Connects a 12 mm bore hose to a chiller's port.

- Port: flat face with a 10 mm bore, and a flat seal 10 x 14.5 mm on it.
- A union nut presses this part on the seal. The nut slides on over the hose end; its floor has a 13 mm bore, and the narrowest part of its thread is 15 mm.
- Flow: 15 l/min, with as little loss as possible.
- Pressure: 0.3 bar.
- Liquid: water, glycol or ethanol mixtures, −20 to 80 °C.
- The hose is pushed on by hand and must hold by itself.
- Two on each chiller, 5,000 a year.

The nut's two bores set the outside. A collar of 14.6 mm passes its thread and is caught by its 13 mm floor; everything beyond the collar stays below 13 mm.

Inside, flow asks for the widest bore that leaves a sound wall. At 9 mm the wall is 1.5 mm and 15 l/min runs at 0.00025 / 0.0000636 = 3.9 m/s.

Three teeth rise from 12 to 12.8 mm. They slope towards the hose's end and are square towards the collar, so the hose goes on easily and resists coming off. It is stretched by 7 % at the crests. At 0.3 bar the liquid pushes it off with only about 4 N.

The part is 26 mm long and turned from bar in stainless 303, which machines freely and bears all three liquids. The collar is 5 mm thick and its flat end is the sealing face.

The part in OpenSCAD (millimetres):

```openscad
// Barb.

$fn = 96;

// for hose of 12 bore
BARB_D = 12;
BARB_BORE = 9;
BARB_L = 26;
BARB_COLLAR = [14.6, 5];  // diameter, height
BARB_CREST = 12.8;
BARB_TEETH = [9, 15, 21];

// Round piece from [diameter, z] corners.
module revolved(profile) {
    rotate_extrude()
        polygon([for (p = profile) [p[0] / 2, p[1]]]);
}

teeth = [
    for (z = BARB_TEETH)
        each [[BARB_D, z], [BARB_CREST, z], [BARB_CREST, z + 0.5], [BARB_D, z + 5]]
];

revolved([
    [BARB_BORE, 0],
    [BARB_COLLAR[0], 0],
    BARB_COLLAR,
    [BARB_D, BARB_COLLAR[1]],
    each teeth,
    [BARB_BORE, BARB_L]
]);
```
